This is the centre piece of a straight union that joins two PFA tubes carrying acids and ultra-pure water in a chip fab. Distances run along the axis from its middle, and both ends are alike.

- **Tubes:** 8.9 to 9.1 mm bore. Each end is flared into a 13.2 mm socket, 6.5 mm deep, with a 45° cone that is 9.6 mm across at 20.1 mm. The cone's wall is clamped on this part and seals there.
- **Nuts:** M18 × 1.5, right hand. An empty nut stops at 4.4 mm on its flat mouth ring, 19.8 to 21.8 mm across. Its countersink narrows to 18 mm in 0.5 mm. From 14.6 mm its room is only 16.2 mm across, and from 17 mm a 45° collar, which clamps the flare, narrows it to 12.5 mm at 18.8 mm.
- **Loads:** 500 N clamp and 1.7 N m per nut; 15.5 bar, 18 bar proof, both cold; 5.1 bar at 150 °C.
- **Tool:** a 17 mm open spanner, 7 mm thick.
- **Cleanliness:** SEMI F57; the bore must rinse clean.
- **Quantity:** 30,000 a year.

The liquid touches this part, so it is natural PFA without filler. It is injection moulded, which leaves the bore as smooth as the polished cores.

Each nose is 13.2 mm across with a 45° cone, to match the flare. At 7.5 mm long it takes the 6.5 mm socket and leaves 1 mm before the thread. A ring on each side core forms the whole nose, so no parting line crosses the seal.

The 18 mm neck ends at 12.6 mm, short of the nut's narrow room, and has a lead-in. At its root, a cone 0.5 mm high fits the nut's countersink and braces the 0.8 mm flange that stops an empty nut.

Between the flanges, a hexagon 16.8 mm across flats and 7.2 mm long takes the spanner.

The bore is 9.1 mm at the tips, flush with the widest tube. It narrows to 8.6 mm at a waist 8 mm off the middle, where the two cores meet clear of the gate on the hexagon.

The part in build123d (millimetres):

```python
"""Body. Axis along z, origin in the middle of the hexagon."""

from math import radians, tan
from build123d import *

DRAFT = 0.5  # the least on the noses and the bore
SLOPE = tan(radians(DRAFT))
TUBE_BORE = 9
CONE = 45  # of nose, flare and collar, from square
CONE_SLOPE = tan(radians(CONE))
THREAD_D = 18
LEAD_W, LEAD_H = 0.9, 0.5  # the threads' lead-ins, and the cone that braces the flange
BODY_AF, BODY_HEX_L, BODY_FILLET = 16.8, 7.2, 0.15  # takes a 17 mm spanner, 7 thick
FLANGE_D = 21.5
FLANGE_T = 0.8
NECK_L = 8.2
NOSE_D, NOSE_L = 13.2, 7.5  # takes the flare; as long as the nut's barrel has room for
NOSE_LAND, NOSE_ROUND, NOSE_FILLET = 0.25, 0.8, 0.5
BORE_D = TUBE_BORE + 0.1  # at the tips, flush with the widest tube's bore
WAIST = 8  # where the bore's two drafts meet, well clear of the gate
SEAT = BODY_HEX_L / 2 + FLANGE_T
NECK_END = SEAT + NECK_L
TIP, TIP_R = NECK_END + NOSE_L, BORE_D / 2 + NOSE_LAND


def corner(sketch, point):
    """The sketch's corner nearest to a point."""
    return sketch.vertices().sort_by_distance(point)[0]


nose_root = (NOSE_D / 2 + NOSE_L * SLOPE, NECK_END)
cone_start = (NOSE_D / 2, TIP - (NOSE_D / 2 - TIP_R) * CONE_SLOPE)
with BuildPart() as body:
    # Flange; then seat, threaded neck and nose with its sealing cone
    with BuildSketch(Plane.XZ) as end:
        Polygon((0, BODY_HEX_L / 2), (FLANGE_D / 2, BODY_HEX_L / 2), (FLANGE_D / 2, SEAT),
                (THREAD_D / 2 + LEAD_W, SEAT), (THREAD_D / 2, SEAT + LEAD_H),
                (THREAD_D / 2, NECK_END - LEAD_H), (THREAD_D / 2 - LEAD_W, NECK_END),
                nose_root, cone_start, (TIP_R, TIP), (0, TIP), align=None)
        fillet(corner(end, nose_root), NOSE_FILLET)
        fillet(corner(end, cone_start), NOSE_ROUND)
    revolve(axis=Axis.Z)
    # Half of the hexagon, blended into the flange
    with BuildSketch():
        RegularPolygon(BODY_AF / 2, 6, major_radius=False)
    extrude(amount=BODY_HEX_L / 2)
    fillet(body.edges(Select.LAST).filter_by(GeomType.LINE).group_by(Axis.Z)[-1], BODY_FILLET)
    mirror(about=Plane.XY)
    # Bore, narrowing toward its waist by the cores' draft
    with BuildSketch(Plane.XZ):
        Polygon((0, -TIP), (BORE_D / 2, -TIP), (BORE_D / 2 - (TIP + WAIST) * SLOPE, WAIST),
                (BORE_D / 2, TIP), (0, TIP), align=None)
    revolve(axis=Axis.Z, mode=Mode.SUBTRACT)

result = body.part
```
